One bolt is the whole pivot of a splint's elbow, a joint that is set by hand and then locked by a separate pin. Depths are from the knuckle's face.

- In the knuckle, which is stainless: a 16 mm bore, 12 mm deep, then an M10 thread for another 17 mm. An M5 set screw reaches the bore from the side, 6 mm deep.
- Stacked on the face: a 4 mm plate with a 16.3 mm hole, a 0.5 mm thrust washer, a 12 mm arm with a 16 mm plain bush, and a second thrust washer. The washers are 16.2 × 30 mm.
- The arm turns without rocking; the washers must be just nipped.
- Tilting moment across the pivot: 50 N m.
- The locking pin's body comes within 19.5 mm of the axis on the head side.
- Wiped with disinfectant daily. 100 a year.

Bending decides the shape. If the M10 thread took the 50 N m, its 8.2 mm core would see over 900 MPa. So the 15.97 mm shank doesn't stop at the knuckle's face but runs 11 mm into its bore. There the stress is 50,000 / 400 mm³ = 125 MPa, and the thread only pulls.

The shank is 28 mm long: 17 mm through the stack and 11 mm in the knuckle. It ends 1 mm short of the bore's floor, so the bolt can be screwed in until the washers nip. The set screw then bears on the shank and keeps that setting. A 7.7 mm neck separates shank and thread.

The head is 30 mm across, like the washer, and clears the locking pin. Two flats, 27 mm apart, take a spanner; they stop 2 mm short of the washer, which keeps a full round face. Turned stainless needs no coating.

The model, in build123d:

```python
"""Elbow bolt."""

import math
from build123d import *

TONGUE_LOW = -19.5
TONGUE_T = 12
ELBOW_SHANK = 16
ELBOW_PLAY = 0.03
ELBOW_WASHER = (16.2, 30, 0.5)
PILOT_DEEP = 12
SECTOR_Z = TONGUE_LOW + TONGUE_T + ELBOW_WASHER[2]
SECTOR_T = 4
KNUCKLE_Z = SECTOR_Z + SECTOR_T
BOLT_HEAD_Z = TONGUE_LOW - ELBOW_WASHER[2] - ELBOW_PLAY - KNUCKLE_Z  # screwed in until the thrust washers nip, and locked by a set screw
BOLT_STEPS = [(30, BOLT_HEAD_Z - 8, BOLT_HEAD_Z), (ELBOW_SHANK - 0.03, BOLT_HEAD_Z, PILOT_DEEP - 1), (7.7, PILOT_DEEP - 1, PILOT_DEEP + 2), (10, PILOT_DEEP + 2, PILOT_DEEP + 14)]
BOLT_FLATS = 27
LOW = (Align.CENTER, Align.CENTER, Align.MIN)


def contour(steps, edge=0.5, bore=False):
    """(r, z) along turned steps (d, from, to, and the far d of a cone), with every standing edge chamfered."""
    way, points = -1 if bore else 1, []
    radii = [(s[0] / 2, s[-1] / 2 if len(s) > 3 else s[0] / 2) for s in steps]
    for k, (step, (r0, r1)) in enumerate(zip(steps, radii)):
        before = way * (r0 - radii[k - 1][1]) if k else 99
        after = way * (r1 - radii[k + 1][0]) if k + 1 < len(steps) else 99
        points += [(r0 - way * edge, step[1]), (r0, step[1] + edge)] if 0 < edge < before else [(r0, step[1])]
        points += [(r1, step[2] - edge), (r1 - way * edge, step[2])] if 0 < edge < after else [(r1, step[2])]
    return [p for k, p in enumerate(points) if not k or math.dist(p, points[k - 1]) > 1e-6]


def half_section(steps, bore=None, edge=0.5):
    inside = contour(bore, edge, True) if bore else [(0, steps[0][1]), (0, steps[-1][2])]
    with BuildSketch(Plane.XZ) as section:
        Polygon(*contour(steps, edge), *inside[::-1], align=None)
    return section.sketch


with BuildPart() as bolt:
    revolve(half_section(BOLT_STEPS), Axis.Z)
    with Locations(*[(0, s * (BOLT_FLATS / 2 + 2), BOLT_STEPS[0][1]) for s in (-1, 1)]):
        Box(BOLT_FLATS, 4, 6, align=LOW, mode=Mode.SUBTRACT)

result = bolt.part
```
